The pin joins two plastic track links, 182 times in each robot, which makes 182,000 a year.

Datum: the hinge's outboard face; the hinge is 40 mm long. One link has a 1.55 mm bore through its whole width, opened to 2.1 mm for the first 0.6 mm. The other link's lugs sit in gaps of that bore and turn on the pin in 1.7 mm bores. The outermost lug starts at 3.8 mm, and can shift 0.2 mm toward the outboard face.

The pin must not creep out while the track runs, and nothing may stand out at either end. A pupil must be able to drive it out with a punch from the inboard end and fit another. The track pulls with up to 31 N. Floors are dry, and no grease is used.

At 182,000 a year the pin has to come off a heading machine. It is cut from 1.5 mm stainless 304 wire, pointed and headed in one blow, then knurled. Knurling only moves metal and leaves the mean diameter as it was, so the heading die must also swell the 2.2 mm under the head to 1.62 mm in that blow.

The shank is 1.5 mm, loose in the lugs. Even in single shear, 31 N gives only 18 MPa. A head 2 mm across and 0.4 mm high stops in the 0.6 mm seat, so it lies 0.2 mm below the face. At 39 mm overall, the tip stays 0.8 mm inside the other end.

A diamond knurl just under the head keeps the pin from creeping. Its mean diameter is 1.62 mm in a 1.55 mm bore. It is 2.2 mm long with a 0.3 mm lead-in, and ends 3.1 mm from the face. The nearest lug comes no closer than 3.6 mm, so the knurl never touches a moving part.

The tip tapers to 0.9 mm to find each bore in turn. A punch on that end drives the pin out head first.

The part in CadQuery (millimetres):

```python
"""Track pin."""

import cadquery as cq

LEAD_IN = 0.3
PIN_D, PIN_L, PIN_POINT_D, PIN_POINT_L = 1.5, 39, 0.9, 0.8
PIN_HEAD_D = 2
PIN_HEAD_H = 0.4
KNURL_D, KNURL_L = 1.62, 2.2  # a diamond knurl, which locks along the pin; its crests reach 1.72, and it enters no lug; drawn at its mean diameter


def pin_profile():
    """(r, z) from under the head: the knurl, which grips the link's outboard knuckle, its lead-in, the shank and its point."""
    tip = PIN_L - PIN_HEAD_H
    return [(0, -PIN_HEAD_H), (PIN_HEAD_D / 2, -PIN_HEAD_H), (PIN_HEAD_D / 2, 0), (KNURL_D / 2, 0), (KNURL_D / 2, KNURL_L),
            (PIN_D / 2, KNURL_L + LEAD_IN), (PIN_D / 2, tip - PIN_POINT_L), (PIN_POINT_D / 2, tip), (0, tip)]


result = cq.Workplane("XZ").polyline(pin_profile()).close().revolve(360, (0, 0, 0), (0, 1, 0))
```
